When a robot's base axis is zeroed, a probe on the turning column feels for a notch, and this post holds that notch still. It screws into an M12 x 1 thread, 14 deep, in the flat top of a steel bracket, 132 high, 24 thick along the column's sweep and nowhere over 60 wide across it, and carries a pressed notch pin, 10 in diameter and 8 long, flush with its upper end exactly 70 above the bracket; the column's lug sweeps past 74 above it. The post stands in the open beside the machine, where a fitter's hand may push its tip with 200 N and should move it by less than 0.01 mm; 1,500 are made a year.

The height is given, so stiffness decides the diameter. At 28 mm, 200 N on the tip bends the post by 200 × 70³ / (3 × 210,000 × 30,200) = 0.004 mm, less than half of what is allowed.

That is the post alone, and the mounted tip misses its limit. Pushed along the sweep, the bracket bends too: even if it were 60 wide all the way up, it would add 200 × (202³ − 70³) / (3 × 210,000 × 69,100) = 0.036 mm, so the tip moves at least 0.04 mm, four times what is allowed. A thicker post can't mend this. Before the post is made, the bracket and its footing must be stiffened until together they add no more than 0.006 mm at the tip.

It is a plain turned part, so free-cutting bright bar is the cheap choice. An M12 x 1 stud, 12 long, is turned on the lower end. A relief 2 long behind the thread lets the 28 mm shoulder seat flat on the bracket; the shoulder, not the thread, keeps the post square.

The top has a reamed hole, 10 by 8, for the notch pin, and a 3 mm chamfer. Two flats, 24 across and 12 high, take a spanner. Blackening, kept oiled, protects the steel with hardly any build-up on the length or in the reamed hole.

The model, in FreeCAD:

```python
"""Gauge post."""

import FreeCAD as App
import Part
from FreeCAD import Vector

GAUGE_THREAD = 12
GAUGE_STUD = 12
NOTCH_PIN_D = 10
NOTCH_PIN_LENGTH = 8

POST_LENGTH = 70
THREAD_ROOT, THREAD_RELIEF = 10.4, 2
STUD_END = [(GAUGE_THREAD, -GAUGE_STUD, 1), (GAUGE_THREAD, -THREAD_RELIEF), (THREAD_ROOT, -THREAD_RELIEF), (THREAD_ROOT, 0)]
GAUGE_POST = [(0, -GAUGE_STUD), *STUD_END, (28, 0), (28, POST_LENGTH, 3), (0, POST_LENGTH)]


def chamfered(profile):
    """Points of a turned profile whose corners are (diameter, z) or (diameter, z, chamfer)."""
    corners, out = [Vector(p[0] / 2, 0, p[1]) for p in profile], []
    for k, (corner, point) in enumerate(zip(corners, profile)):
        if len(point) > 2:
            for other in (corners[k - 1], corners[(k + 1) % len(corners)]):
                out.append(corner + (other - corner).normalize() * point[2])
        else:
            out.append(corner)
    return out


def turn(profile):
    """Revolves a profile about the Z axis."""
    points = chamfered(profile)
    half = Part.Face(Part.makePolygon(points + points[:1]))
    return half.revolve(Vector(0, 0, 0), Vector(0, 0, 1), 360)


POST_FLATS = (24, POST_LENGTH - 12, POST_LENGTH)


def spanner_flats(across, z0, z1):
    return [Part.makeBox(across / 2, 2 * across, z1 - z0, Vector(x, -across, z0)) for x in (-across, across / 2)]


post = turn(GAUGE_POST)
for flat in spanner_flats(*POST_FLATS):
    post = post.cut(flat)
hole = Part.makeCylinder(NOTCH_PIN_D / 2, NOTCH_PIN_LENGTH + 0.5, Vector(0, 0, POST_LENGTH - NOTCH_PIN_LENGTH))
post = post.cut(hole).removeSplitter()

result = post
Part.show(result)
```
